- Left-hand pivot of a robot's wrist, fixed to the wrist and swinging ±120° with it.
- Datum: the floor of a recess in the wrist, Ø35 H7 and 4 mm deep, with four M3 threads on Ø28.5 at 45°, tapped through into the wrist.
- Outward from there: a fixed cap begins at 5.1 mm, a lip seal for a 22 mm shaft lies from 5.1 to 9.1, and a 20 × 27 × 4 ball bearing from 9.6 to 13.6.
- The bearing's inner ring slides on; an axial preload of up to 90 N pushes it toward the wrist.
- Motor leads leave the wrist along the axis, gripped by a rubber bush made for a 14 mm hole.
- Radial load at the bearing up to 350 N.
- Sealed against hosed water. 500 a year.

Every working surface is round and on one axis, so this is a turned piece. The lip seal decides the material: C45, hardened and ground on its track, then nickel-plated against damp.

From the wrist outward it steps down. A Ø35 flange, 2.5 mm thick, centres it in the recess and takes four screws. Next comes the 22 mm seal track, then the 20 mm bearing seat with 0.01 mm of play. That play is what remains after plating: a coat of 0.005 mm would use it up, so the seat is first made smaller by twice the coat. The step between the two, about 0.8 mm high, takes the preload from the inner ring. The piece ends 0.5 mm past the bearing, 14.1 mm from the datum.

The four screws have button heads, 1.65 mm high, which clear the fixed cap by 0.95 mm; socket heads, 3 mm high, would strike it. Flange and screws lie outside the lip seal, and water that creeps past them reaches the inside of the wrist. So the flange goes in on a film of sealant, and the screws with thread locker.

The 14 mm bore suits the bush and leaves 3 mm of wall under the bearing. Where the track meets the flange, the load bends it with 350 N × 9.1 mm. On a section modulus of 874 mm³ that is under 4 MPa.

The part in CadQuery (millimetres):

```python
"""Wrist journal."""

import cadquery as cq

LEAD_IN = 0.5  # chamfer at each seat
SLIP = 0.03  # play of a pilot in its seat, taken off the pilot
SHAFT_SLIP = 0.01
CLEAR = {2: 2.4, 2.5: 2.9, 3: 3.4, 4: 4.5, 5: 5.5, 6: 6.6, 8: 9}  # ISO 273 medium
WRIST_BEARING = (20, 27, 4)
WRIST_SEAL = (22, 28, 4)
RELIEF = 0.5  # behind the ring of a bearing that must run free
WRIST_JOURNAL_D, WRIST_JOURNAL_FLANGE, WRIST_JOURNAL_PCD, WRIST_JOURNAL_BORE, WRIST_JOURNAL_SEAT = 35, 2.5, 28.5, 14, 24  # it turns with the wrist; the last is the distance of its seat from the wrist's middle, as LEG_SEAT is that of the fixed cap's seat
BEARING_CAP_L = 7
SHIM = 0.6  # under that cap: picked from 0.1 to 0.9 in steps of 0.025, 0.01 to 0.035 thinner than the gap that a feeler finds, which preloads both bearings with about 25 to 90 N
LEG_SEAT = 35.5
WRIST_BEARING_Z = WRIST_SEAL[2] + RELIEF - BEARING_CAP_L


def nose(r, z):
    """Corners of a pilot's lower end with its lead-in."""
    return [(r - LEAD_IN, z), (r, z + LEAD_IN)]


def cable_bore(r, low, high, ease=1):
    """Corners of a bore that is eased at both ends, from the top down."""
    return [(r + ease, high), (r, high - ease), (r, low + ease), (r + ease, low)]


def wrist_journal_profile():
    """Outside from the flange up, over the seal's track to the bearing's seat, and inside from the top down."""
    rim, track, r = (WRIST_JOURNAL_D - SLIP) / 2, (WRIST_SEAL[0] - SLIP) / 2, (WRIST_BEARING[0] - SHAFT_SLIP) / 2
    step = LEG_SEAT + SHIM + WRIST_BEARING_Z - WRIST_JOURNAL_SEAT
    top = step + WRIST_BEARING[2] + LEAD_IN
    outside = [*nose(rim, 0), (rim, WRIST_JOURNAL_FLANGE), (track, WRIST_JOURNAL_FLANGE), (track, step - LEAD_IN), (track - 0.2, step), (r, step), (r, top - LEAD_IN), (r - LEAD_IN, top)]
    return outside, cable_bore(WRIST_JOURNAL_BORE / 2, 0, top, LEAD_IN)


outside, inside = wrist_journal_profile()

piece = cq.Workplane("XZ").polyline(outside + inside).close().revolve(360, (0, 0, 0), (0, 1, 0))

screws = (
    cq.Workplane("XY")
    .polarArray(WRIST_JOURNAL_PCD / 2, 45, 360, 4)
    .circle(CLEAR[3] / 2)
    .extrude(WRIST_JOURNAL_FLANGE + 0.6)
)

result = piece.cut(screws)
```
